A small quadcopter carries its battery in a holder under the frame. The battery slides in from the rear and is changed by hand several times a lesson. Datum: centre of the holder's top face, z up, nose toward -x.

- Battery: 71 x 31 mm, 21 to 23 mm high, 125 g. Its underside lies at z = -25.5.
- A foam pad, 38 x 20 mm, is fixed to the frame at x = 4. It hangs down to z = -6 and presses on the battery.
- A stop on the frame meets the battery's front end at x = -33.5. It takes the push when the battery goes in, and 78 N in a nose-in crash.
- The frame has four round bosses, 7 mm across and 1.5 mm long, at x, y = ±25. Four legs are screwed against them from below and clamp the holder.
- The legs reach inward to y = ±17.8.
- A radio receiver, 10 x 15 x 3 mm, is taped to the holder's top face at x = -21. Its wires come up between the two front ears.
- The floor is 43.5 mm below the datum; 15 mm must stay free.
- Landings at 10 g add 12 N to the pad's pressure.
- Dry use at 0 to 40 °C; 300 needed a year.

The holder is a sleeve, 52 mm long, with walls of 1.5 mm. Its bay is 32 x 24 mm: 0.5 mm to each side of the battery, and 1 mm over the tallest one. The outside is 35 mm wide and 27 mm high, which leaves 16.5 mm above the floor.

It is printed in PETG, standing on end. The layers then run round the battery, so its weight and the pad's pressure pull along them and not apart, and no support touches the bay.

Four ears, 1.5 mm thick, fill the height of the bosses. One rear ear has a 7.3 mm hole and the other a slot, 7.3 x 7.8 mm, long across the craft; these two locate the holder. The front holes are 7.8 mm, since two printed parts never agree exactly. A window in the roof lets the pad through, and the rear edge is chamfered to lead the battery in. Sides and floor have rows of openings.

The part in build123d (millimetres):

```python
"""Battery cage. A sleeve round the pack, about its own middle; its four ears lie between the legs and the frame, and a bar joins the rear two."""

from build123d import *

LEG_AT = 25  # each leg screw from the centre, along x and along y
BOSS_D = 7
PIN_D = 1.2
PACK_W = 31
PACK_H = 22
PACK_PLAY, CAGE_T, CAGE_L = 0.5, 1.5, 52
FOAM_L = 38
FOAM_W = 20
FOAM_X = 4
FOAM_GAP = 2
BAY_W, BAY_H = PACK_W + 2 * PACK_PLAY, PACK_H + FOAM_GAP
CAGE_W, CAGE_H = BAY_W + 2 * CAGE_T, BAY_H + 2 * CAGE_T
EAR_W, CAGE_PLAY = 11, 0.15
EAR_PLAY = 0.4  # a hole and a slot in the rear ears locate the cage; the slot's ends and the front holes stand so far off their bosses
SIDE_HOLE_D, SIDE_PITCH, SIDE_COUNT, SIDE_ROWS = 5.5, 8.5, 5, 9
FLOOR_HOLE_D, FLOOR_HOLE_PITCH = 5.5, 23
VENT_L, VENT_W, VENT_PITCH, VENT_Y, VENT_COUNTS = 3.3, 5.4, 4.4, 4.8, (11, 8)
LEAD_IN = 0.3
UP = (Align.CENTER, Align.CENTER, Align.MIN)

with BuildPart() as cage:
    Box(CAGE_L, CAGE_W, CAGE_H)
    Box(CAGE_L, BAY_W, BAY_H, mode=Mode.SUBTRACT)
    chamfer(cage.faces().sort_by(Axis.X)[-1].inner_wires()[0].edges().sort_by(Axis.Z)[:3], LEAD_IN)
    with BuildSketch(Plane.XY.offset(BAY_H / 2)):
        with GridLocations(2 * LEG_AT, 0, 2, 1):
            SlotCenterToCenter(2 * LEG_AT, EAR_W, rotation=90)
        with Locations((-LEG_AT, 0)):
            Rectangle(EAR_W, BAY_W, mode=Mode.SUBTRACT)
        with Locations((LEG_AT, LEG_AT)):
            Circle(BOSS_D / 2 + CAGE_PLAY, mode=Mode.SUBTRACT)
        with Locations((LEG_AT, -LEG_AT)):
            SlotOverall(BOSS_D + 2 * EAR_PLAY, BOSS_D + 2 * CAGE_PLAY, rotation=90, mode=Mode.SUBTRACT)
        with Locations((-LEG_AT, 0)), GridLocations(0, 2 * LEG_AT, 1, 2):
            Circle(BOSS_D / 2 + EAR_PLAY, mode=Mode.SUBTRACT)
    extrude(amount=CAGE_T)
    with Locations((FOAM_X, 0, BAY_H / 2)):  # window for the pad
        Box(FOAM_L + 2 * PACK_PLAY, FOAM_W + 2 * PACK_PLAY, CAGE_T, align=UP, mode=Mode.SUBTRACT)
    with BuildSketch(Plane.XZ):
        with GridLocations(SIDE_PITCH, SIDE_ROWS, SIDE_COUNT, 2):
            Circle(SIDE_HOLE_D / 2)
        with GridLocations(SIDE_PITCH, SIDE_ROWS, SIDE_COUNT - 1, 2):
            Circle(PIN_D / 2)
    extrude(amount=CAGE_W, both=True, mode=Mode.SUBTRACT)
    with BuildSketch(Plane.XY.offset(-BAY_H / 2)):
        with GridLocations(FLOOR_HOLE_PITCH, FLOOR_HOLE_PITCH, 2, 2):
            Circle(FLOOR_HOLE_D / 2)
        for side, count in zip((-1, 1), VENT_COUNTS):
            with Locations((0, side * VENT_Y)), GridLocations(VENT_PITCH, 0, count, 1):
                RectangleRounded(VENT_L, VENT_W, 0.6)
    extrude(amount=-CAGE_T, mode=Mode.SUBTRACT)

result = cage.part
```
